- Job: hang a magnet's armature at the right height under a shaking carrier.
- The armature is a steel bar, 10 mm deep and 11 mm high. Its top lies 10 mm below the carrier's flat underside, and the carrier is 40 mm wide.
- Two M3 screws run up through the armature into the carrier, 9 mm either side of centre.
- The magnet's poles stand 0.7 mm behind the armature. Flux must not leak upward past it.
- Pull: up to about 100 N, 50 times a second, acting 15.5 mm below the carrier.
- Everything that shakes should be light. 500 a year.

A steel block here would give the flux a second path beside the armature, so the spacer is aluminium, which is also light.

It is a 10 × 10 mm length of 6061 bar, sawn to 40 mm, the carrier's full width, and drilled. The bar's own height fills the 10 mm gap, and its depth matches the armature's, so it comes no nearer to the poles.

The two 3.4 mm holes pass the M3 screws, which clamp armature, spacer and carrier in one stack. The pull bends the joint with 100 × 15.5 = 1,550 N·mm. Through the holes, the section modulus is about 660 mm³, so the stress is under 3 MPa. What matters is a long flat seat that cannot rock, and the sawn bar gives that without milling.

The part in FreeCAD (millimetres):

```python
"""Spacer."""

import FreeCAD as App
import Part
from FreeCAD import Vector

CLEAR = {3: 3.4, 4: 4.5, 6: 6.6}  # clearance holes by thread
TABLE_Z = 48  # the placement machine's feeder table
DECK_Z = TABLE_Z + 60
DECK_T = 6
FOOT_T = 10
BODY_T = 3
BODY_Z = TABLE_Z + FOOT_T
FLOOR_Z = BODY_Z + BODY_T
BLOCK_T = 10
CARRIER_W = 40
BASE_TOP = FLOOR_Z + BLOCK_T
CARRIER_Z = DECK_Z - DECK_T - BLOCK_T
CORE_T = 11
LEG = 10
SPACER_H = CARRIER_Z - BASE_TOP - CORE_T
ARMATURE_Y = (-9, 9)
length = CARRIER_W
height = SPACER_H

bar = Part.makeBox(LEG, length, height, Vector(-LEG / 2, -length / 2, 0))
for y in ARMATURE_Y:
    bar = bar.cut(Part.makeCylinder(CLEAR[3] / 2, height + 2, Vector(0, y, -1)))

result = bar
Part.show(result)
```
